- Keeps the inner rings of two ball bearings apart while an end screw clamps them on a fixed spindle.
- Spindle: 25 mm.
- Bearings: 25 × 52 × 15 mm, with enlarged play. Their inner rings' faces reach to about 33 mm diameter.
- Outer rings sit against shoulders in a rotating aluminium barrel, 107 mm apart, with a 46 mm bore between them.
- Clamping: M12 at 50 N·m, about 21 kN.
- The barrel runs up to 50 K warmer than when fitted.
- The bearings must turn freely, cold and hot.
- 40 a year.

The length decides whether the bearings live. If the spacer equalled the shoulders' 107 mm, both clamping and heat would push the rings the same way.

It is steel tube, 26 mm inside and 32 mm outside: free on the spindle, and within the inner rings' faces. That is 273 mm² of section, so 21 kN gives 77 MPa and shortens it by 0.04 mm. At 50 K the aluminium barrel outgrows the steel by 0.06 mm.

So I make it 0.06 mm longer than the shoulders are apart, 107.06 mm. Clamped and cold it is 0.02 mm over, hot 0.04 mm under. The error is split about zero and stays within the bearings' axial play.

Only the two end faces need care. The tube is cut and faced on a lathe, each one to the measured barrel that it goes into.

CAD program (CadQuery, mm):

```python
"""Spindle spacer."""

import cadquery as cq

PROP_BEARING, PROP_BEARING_X = (25, 52, 15), (2110, 2232)  # 6205
SPINDLE_SPACER = (26, 32, 0.06)

size = SPINDLE_SPACER
bearing = PROP_BEARING
faces = PROP_BEARING_X

inside, outside, spare = size

result = (
    cq.Workplane("XY")
    .circle(outside / 2)
    .circle(inside / 2)
    .extrude(faces[1] - faces[0] - bearing[2] + spare)
)
```
